- Covers a castor that sticks out of the base band at a robot's front right corner. 150 a year.
- Datum: the castor's swivel axis, at floor level.
- Turning, the castor sweeps a radius of 30.7 mm. Its wheel is 40 mm high.
- The band's curved face passes about 22 mm outboard of the axis, on the diagonal, at 40 mm height. It runs from 32 to 88 mm above the floor and leans outward by 9.5 mm over that height. Its lower edge is rounded to a radius of 7 mm.
- The band is painted ABS, 3 mm thick, and is cut away round the castor up to 56 mm.
- The body's shell starts 85 mm above the floor, and stands 5 mm out from the band there.
- The robot crosses 12 mm thresholds.
- Shoes and bed legs will knock it, and mops will wet it.
- It must look like part of the band.

The castor reaches about 9 mm beyond the band, so the pod is a shallow bulge with room inside. Its back edge must follow a face that curves and leans. Printing in nylon powder gives that fit without a tool for this hand, and PA12 is tough enough for knocks.

The pod is part of a round bowl with a wall that is about 2.5 mm thick measured level, and about 2.2 mm square to its surface at the thinnest; over the last 12 mm it thickens inward, to 5 mm measured level at the top, before it is cut to the band. The bowl is centred 18 mm behind the castor's axis and 3 mm outboard. Its outside radius is 53 mm at the lower edge, 57 at its fullest and 44 at the top, which lies 1 mm below the shell and still stands 2.4 mm proud of the leaning band. There an even wall, with an inside radius of 41.5 mm, would only just reach the band, and in the middle the glued joint would be about 0.3 mm high, too little for a part that gets knocked. So the inside radius at the top is 39 mm, which makes the joint about 2 mm high. At the lower edge the swinging castor clears the wall by at least 1.5 mm.

It starts 24 mm above the floor, so it passes over a 12 mm threshold and still hides the upper part of the wheel. Its edges are cut to the band's face, less 0.15 mm for the adhesive, and it is painted in the band's grey. Below about 38 mm the band's rounded edge falls away from the pod, so the lowest 14 mm of its side edges stand free and are not bonded.

The model, in FreeCAD:

```python
"""Right castor pod, mirrored from the left one.

The origin is on the floor, midway between the robot's driving wheels. The robot faces -x and its right side is +y;
the castor's swivel axis, the brief's datum, stands at x = -168, y = 155.
"""

import math
import FreeCAD as App
import Part
from FreeCAD import Vector

FRONT, REAR = -1, 1
GLUE = 0.15  # bond line
PRINT_WALL = 2.5
BODY = [(56, -236, 239, 243, 2.4, 2.9), (180, -239, 238, 246, 2.4, 2.9), (320, -233, 227, 240, 2.4, 2.9), (470, -219, 206, 220, 2.35, 2.9),
        (600, -201, 180, 197, 2.3, 2.85), (720, -180, 151, 172, 2.2, 2.8), (802, -163, 130, 154, 2.2, 2.8), (832, -151, 122, 146, 2.2, 2.8),
        (858, -120, 115, 132, 2.2, 2.8), (876, -94, 110, 120, 2.2, 2.8)]
SEAM_X = -64
DRAFT = 2.7
HEM_Z = 85
BAND_Z = (32, 88)
BAND_INSET = (14, 4.5)
CASTOR_POD_AT, CASTOR_POD = (-150, -158), [(53, 24), (57, 40), (56, 56), (51, 72), (44, 84)]  # radius, z
CASTOR_POD_TOP = 39  # inside radius at the top, where the wall thickens to give the glue about 2 of height on the band


def blend(rows, x):
    """The row at x, on curves that pass through the given rows and never overshoot them."""
    k = min(max(sum(r[0] <= x for r in rows) - 1, 0), len(rows) - 2)
    rate = lambda i: [(b - a) / (rows[i + 1][0] - rows[i][0]) for a, b in zip(rows[i], rows[i + 1])]
    slope = lambda i: rate(0) if i == 0 else rate(i - 1) if i == len(rows) - 1 else [2 * p * q / (p + q) if p * q > 0 else 0 for p, q in zip(rate(i - 1), rate(i))]
    h = rows[k + 1][0] - rows[k][0]
    t = (x - rows[k][0]) / h
    return [(1 + 2 * t) * (1 - t) ** 2 * a + t * (1 - t) ** 2 * h * p + t * t * (3 - 2 * t) * b + t * t * (t - 1) * h * q
            for a, b, p, q in zip(rows[k], rows[k + 1], slope(k), slope(k + 1))][1:]


def squircle(angle, n):
    """A point of the unit superellipse: n = 2 is a circle, 6 nearly a square."""
    c, s = math.cos(angle), math.sin(angle)
    r = (abs(c) ** n + abs(s) ** n) ** (-1 / n)
    return r * c, r * s


def largest(part):
    return max(part.Solids, key=lambda s: s.Volume)


def body_row(z):
    return blend(BODY, z)


def skin_point(half, angle, z):
    """On the front or rear half; the angle runs from 0 at the right seam to pi at the left one."""
    front, back, width, *full = body_row(z)
    depth = abs((back if half == REAR else front) - SEAM_X)
    across, along = squircle(angle, full[half == REAR])
    return Vector(SEAM_X + half * depth * along, (width - math.tan(math.radians(DRAFT)) * depth * along) * across, z)


def skin_normal(half, angle, z):
    round_it = skin_point(half, angle + 0.001, z) - skin_point(half, angle - 0.001, z)
    return (skin_point(half, angle, z + 0.1) - skin_point(half, angle, z - 0.1)).cross(round_it).normalize() * half


def skin(half, angle, z, lift=0):
    """The point at height z that lies so far outside the skin."""
    start = z
    for _ in range(3):
        point = skin_point(half, angle, start) + skin_normal(half, angle, start) * lift
        start += z - point.z
    return Vector(point.x, point.y, z)


def spline(points, periodic=False):
    curve = Part.BSplineCurve()
    curve.interpolate(Points=points, PeriodicFlag=periodic)
    return curve.toShape()


def band_body(inset, low, top):
    sections = []
    for z in (low, top):
        lift = -inset - BAND_INSET[0] + (BAND_INSET[0] - BAND_INSET[1]) * (z - BAND_Z[0]) / (BAND_Z[1] - BAND_Z[0])
        points = [skin(half, math.pi * (k + 0.5) / 16, HEM_Z, lift) for half, steps in ((REAR, range(16)), (FRONT, range(15, -1, -1))) for k in steps]
        sections.append(Part.Wire([spline([Vector(p.x, p.y, z) for p in points[8:] + points[:8]], periodic=True)]))
    return Part.makeLoft(sections, True, True)


def make_left_castor_pod():
    x, y = CASTOR_POD_AT
    inside = [(r - PRINT_WALL, z) for r, z in CASTOR_POD[:-1]] + [(CASTOR_POD_TOP, CASTOR_POD[-1][1])]
    outer = [Vector(x + r, y, z) for r, z in CASTOR_POD]
    inner = [Vector(x + r, y, z) for r, z in inside]
    profile = Part.Wire([
        spline(outer),
        Part.LineSegment(outer[-1], inner[-1]).toShape(),
        spline(inner),
        Part.LineSegment(inner[0], outer[0]).toShape(),
    ])
    pod = Part.Face(profile).revolve(Vector(x, y, 0), Vector(0, 0, 1), 360)
    return largest(pod.cut(band_body(-GLUE, 15, BAND_Z[1])))


result = make_left_castor_pod().mirror(Vector(0, 0, 0), Vector(0, 1, 0))
Part.show(result)
```
